- Three fingers of a child pull this piece 16 mm, 18 mm at most, to close a toy hand through a wire rod.
- Datum at rest: arm's centreline x = 0, the piece's rear limit inside the window y = 0, mid-plane z = 0. The pull is towards -y.
- Handle: a window from x = -38.5 to 27, between two hollow legs. Each leg's 2 mm inner wall has a slot 3.8 high, from y = -18 to 20. Behind it the leg is free for 6.5 mm in x, and from y = -25.5 to 33.
- The window's rear edge is at y = -20, its front edge at y = 41.5. The fingers need room in front.
- Rod: 1.8 mm wire along x = 3.8, from +y. Its hook turns to +x with a bend radius of 3.6 and ends 8 mm from the rod's line. The hook's axis is at y = 10.6.
- Load: 100 N. Damp hands.
- Quantity: 200,000 a year.

A 100 N pull that isn't centred must not jam the slide. The rod pulls 9.6 mm off the window's middle and 30 mm from the farthest finger. Runners 37 mm long in the hollow legs deal with that: at a friction of 0.4, jamming starts at 37/(2 x 0.4) = 46 mm.

The piece is moulded in ABS, 12 mm thick with 2.2 mm walls, and cored from its rear edge so that the fingers touch a closed, rounded front with three scallops. Tabs 3.4 mm thick leave 0.2 mm on each side in the slots. They are 20 mm long and meet the slots' front ends at rest.

A seat at y = 11.5 lies on the hook's front side and pushes it rearwards. Its nose is rounded to fit inside the bend. The hook swings in through a slot 2.2 mm wide and 6.9 mm long in the crest, so the rod needs no separate fastener.

CAD program (FreeCAD, mm):

```python
"""Trigger."""

import math

import FreeCAD as App
import Part
from FreeCAD import Vector

WALL = 2
PLAY = 0.2
ROD_D, ROD_X = 1.8, 3.8
ROD_BEND, HOOK_L = 3.6, 8
LEG_W, WINDOW_LEFT, WINDOW_RIGHT = 10.5, -38.5, 27
TRIGGER_H = 12
TRIGGER_R = 3
TRIGGER = [(-36.8, 0, TRIGGER_R), (25.8, 0, TRIGGER_R), (25.5, 21.5, 1.7), (22.2, 21.5, 1.7), (19.5, 13, 7), (11.5, 13, 7), (4.5, 19, 6),
           (-6.5, 12.2, 9), (-17, 18, 5), (-22.5, 11.5, 6.5), (-30.3, 11.5, 6), (-33.2, 21, 1.7), (-36.5, 21, 1.7)]
TRIGGER_WALL, TAB_L, TAB_T, RUNNER, RUNNER_W = 2.2, 20, 3.4, (-7, 30), 5.9
HOOK_SEAT = 11.5
HOOK_HOLE_L = 6.9
HEEL_X = ROD_X + ROD_BEND


def rounded(corners):
    """A closed wire through rows of x, y and corner radius."""
    points = [Vector(x, y, 0) for x, y, radius in corners]
    arcs = []
    for i, (x, y, radius) in enumerate(corners):
        corner = points[i]
        back = (points[i - 1] - corner).normalize()
        ahead = (points[(i + 1) % len(points)] - corner).normalize()
        half = back.getAngle(ahead) / 2
        reach = radius / math.tan(half)
        middle = (back + ahead).normalize() * (radius / math.sin(half) - radius)
        arcs.append(Part.Arc(corner + back * reach, corner + middle, corner + ahead * reach))
    edges = []
    for arc, following in zip(arcs, arcs[1:] + arcs[:1]):
        edges.append(arc.toShape())
        edges.append(Part.LineSegment(arc.EndPoint, following.StartPoint).toShape())
    return Part.Wire(edges)


def outline(corners):
    """A thick slab through rows of x, y and corner radius."""
    slab = Part.Face(rounded(corners)).extrude(Vector(0, 0, 2 * TRIGGER_H))
    return slab.translated(Vector(0, 0, -TRIGGER_H))


def trigger_room():
    """The trigger's hollow, with a round-nosed seat for the rod's hook and the hole that the hook swings in by."""
    left, right = TRIGGER[0][0], TRIGGER[1][0]
    toe, nose = ROD_X + HOOK_L + 2 * PLAY, ROD_BEND - (ROD_D + PLAY) / 2
    lofts = []
    for flare, depth, taper in ((0, TAB_L - 3, 1), (0.5, 1, 35)):  # the flare takes the edge off the rim
        sections = []
        for y in (0, depth):
            inset = y * math.tan(math.radians(taper))
            x = (right - left) / 2 - TRIGGER_WALL - inset
            z = TRIGGER_H / 2 - (TRIGGER_WALL - flare) - inset
            radius = 1 + flare - inset
            section = rounded([(-x, -z, radius), (x, -z, radius), (x, z, radius), (-x, z, radius)])
            section.rotate(Vector(0, 0, 0), Vector(1, 0, 0), -90)
            section.translate(Vector((left + right) / 2, y, 0))
            sections.append(section)
        lofts.append(Part.makeLoft(sections, True, True))
    hollow, rim = lofts
    room = hollow.fuse(rim).removeSplitter()
    for shift in (-1.2, 1.2):
        room = room.common(outline(TRIGGER).translated(Vector(shift, -TRIGGER_WALL, 0)))
    seat = Part.makeBox(toe - ROD_X, TAB_L - HOOK_SEAT, 2 * 2.1, Vector(ROD_X, HOOK_SEAT, -2.1))
    z = -(ROD_D / 2 + PLAY)
    sides = Part.makePolygon([
        Vector(HEEL_X, HOOK_SEAT + 2 * nose, z),
        Vector(HEEL_X, 1 + TAB_L, z),
        Vector(HEEL_X - HOOK_HOLE_L, 1 + TAB_L, z),
        Vector(HEEL_X - HOOK_HOLE_L, 1, z),
        Vector(toe, 1, z),
        Vector(toe, HOOK_SEAT, z),
        Vector(HEEL_X, HOOK_SEAT, z),
    ])
    bend = Part.Arc(
        Vector(HEEL_X, HOOK_SEAT, z),
        Vector(HEEL_X - nose, HOOK_SEAT + nose, z),
        Vector(HEEL_X, HOOK_SEAT + 2 * nose, z),
    ).toShape()
    hook_hole = Part.Face(Part.Wire(sides.Edges + [bend])).extrude(Vector(0, 0, ROD_D + 2 * PLAY))
    return room.cut(seat).fuse(hook_hole).removeSplitter()


# the sides lean in by 1 degree towards the fingertips
low, high = -1, 30
low_z, high_z = [TRIGGER_H / 2 - (y - TRIGGER_R) * math.tan(math.radians(1)) for y in (low, high)]
wedge = Part.Face(Part.makePolygon([
    Vector(-50, low, -low_z),
    Vector(-50, high, -high_z),
    Vector(-50, high, high_z),
    Vector(-50, low, low_z),
    Vector(-50, low, -low_z),
])).extrude(Vector(100, 0, 0))
trigger = outline(TRIGGER).common(wedge)
# the upright edges are centred on z = 0 and stay sharp
trigger = trigger.makeFillet(1.5, [edge for edge in trigger.Edges if abs(edge.CenterOfMass.z) > 1])

for window, way in ((WINDOW_LEFT, -1), (WINDOW_RIGHT, 1)):  # tabs and long runners in the handle's legs
    outer = window + way * (LEG_W - WALL - PLAY)
    for width, ends in ((LEG_W + TRIGGER_R, (0, TAB_L)), (RUNNER_W, RUNNER)):
        for end in ends:
            length = end - TRIGGER_R
            inset = abs(length) * math.tan(math.radians(0.6))
            tab = Part.makeWedge(
                -width / 2, 0, -TAB_T / 2, -TAB_T / 2 + inset, -width / 2 + inset,
                width / 2, abs(length), TAB_T / 2, TAB_T / 2 - inset, width / 2 - inset,
            )
            if length < 0:
                tab.rotate(Vector(0, 0, 0), Vector(0, 0, 1), 180)
            tab.translate(Vector(outer - way * width / 2, TRIGGER_R, 0))
            trigger = trigger.fuse(tab).removeSplitter()

result = trigger.cut(trigger_room()).removeSplitter()
Part.show(result)
```
